Each rear wheel of a stair-climbing wheelchair, 130 mm in diameter, runs between two of these parts, which clasp the foot of a 32 mm wide upright. From the wheel's M8 axle, the upright's two M8 bolts lie 38 mm ahead, at 92 and 151 mm up; a carrying rail's M8 pivot is 113 mm ahead and 156 up; the wheel lock's M6 pivot is 42 mm behind and 76 up, and its 5 mm stop pin 31.4 behind and 86.6 up. These places are measured square to the upright and along it; it leans back 9.5 degrees on the floor and 37.5 on the stairs. There the climbing tracks carry the chair by the same axle bolts, 12.5 mm inboard of each inner plate. Chair and rider weigh 187 kg and may stand on the two rear wheels alone when tipped back; allow twice that for kerbs, in wet and grit, for 4,000 parts a year.

One flat plate can join all six points, because they lie in one plane. I cut it by laser from 3 mm mild steel S235 and powder coat it against wet and grit.

Tipped back, each wheel carries 187 × 9.81 / 2 = 917 N, or 459 N a plate. The axle is 38 mm behind the bolts, which gives at most 17.4 N m: as the upright leans back, the lower bolt comes over the axle and then behind it, and up to 40 degrees the lever stays within 38 mm. A plain strip 26 mm wide would see 17,400 / (3 × 26² / 6) = 51 MPa, and about 103 MPa over a kerb, against a yield of 235.

On the stairs the load comes in from the tracks, 12.5 mm inboard of the inner plate. The two plates are 35 mm apart, so the inner one takes (35 + 12.5) / 35 = 1.36 times that load. Even if the axle bore a side's whole 917 N, that would be 1,245 N, and 47.3 N m at 38 mm. Doubled, as for a kerb, it is 94.6 N m, and the plain strip would yield at 280 MPa. But the moment is greatest at the lower bolt, where the plate is 60 mm wide: 94,600 / (3 × 60² / 6) = 53 MPa.

The outline is two overlapping shapes wrapped round the holes. One runs from the axle by the bolts to the rail pivot, the other takes in the wheel lock. From the centre of each M8 hole to the nearest edge there are at least 13 mm of steel. These holes are 8.2 mm, the lock's pivot is 6.2, and the pin's hole is 5 mm, so that the spring pin grips. I have all the holes plugged for coating: with 0.08 mm of powder a side, and a laser cut 0.1 mm small, an open 8.2 mm hole ends at 7.94 and stops its M8 screw, while a plugged one keeps 8.1. The bare walls of the screw holes are greased at assembly, and the spring pin fills its own.

The part in CadQuery (millimetres):

```python
"""Bracket plate. All its holes are plugged for powder coating."""

import math
import cadquery as cq

UPRIGHT_Y = -38
BRACKET_BOLTS = (92, 151)
PIVOT_HOLE = 8.2
BRACKET_T, RAIL_PIVOT, LOCK_PIVOT = 3, (-113, 156), (42, 76)
CAM_STOP = (15, 135)


def polar(radius, angle, centre=(0, 0)):
    return centre[0] + radius * math.cos(math.radians(angle)), centre[1] + radius * math.sin(math.radians(angle))


def heading(a, b):
    return math.degrees(math.atan2(b[1] - a[1], b[0] - a[0]))


def hull(*circles):
    """The plate wrapped round circles (x, y, radius), listed anticlockwise."""
    runs = []
    for a, b in zip(circles, circles[1:] + circles[:1]):
        out = heading(a, b) - math.degrees(math.acos((a[2] - b[2]) / math.dist(a[:2], b[:2])))
        runs.append((a, b, out))
    outline = cq.Workplane("XY").moveTo(*polar(circles[0][2], runs[0][2], circles[0]))
    for (a, b, out), (_, _, on) in zip(runs, runs[1:] + runs[:1]):
        turn = (on - out) % 360
        outline = (
            outline.lineTo(*polar(b[2], out, b))
            .threePointArc(polar(b[2], out + turn / 2, b), polar(b[2], out + turn, b))
        )
    return outline.close().extrude(BRACKET_T)


CAM_POST = polar(*CAM_STOP, LOCK_PIVOT)
WAIST = (UPRIGHT_Y + 6, BRACKET_BOLTS[0], 14)

plate = (
    hull((0, 0, 13), WAIST, (*RAIL_PIVOT, 13))
    .union(hull(WAIST, (UPRIGHT_Y, BRACKET_BOLTS[1], 14), (*RAIL_PIVOT, 13)))
    .union(hull((0, 0, 12), (*LOCK_PIVOT, 10), (*CAM_POST, 8), (UPRIGHT_Y, BRACKET_BOLTS[0], 12)))
    .faces(">Z")
    .workplane(origin=(0, 0, BRACKET_T))
    .pushPoints([(0, 0), RAIL_PIVOT, *[(UPRIGHT_Y, z) for z in BRACKET_BOLTS]])
    .hole(PIVOT_HOLE)
    .pushPoints([LOCK_PIVOT])
    .hole(6.2)
    .pushPoints([CAM_POST])
    .hole(5)
)

result = plate
```
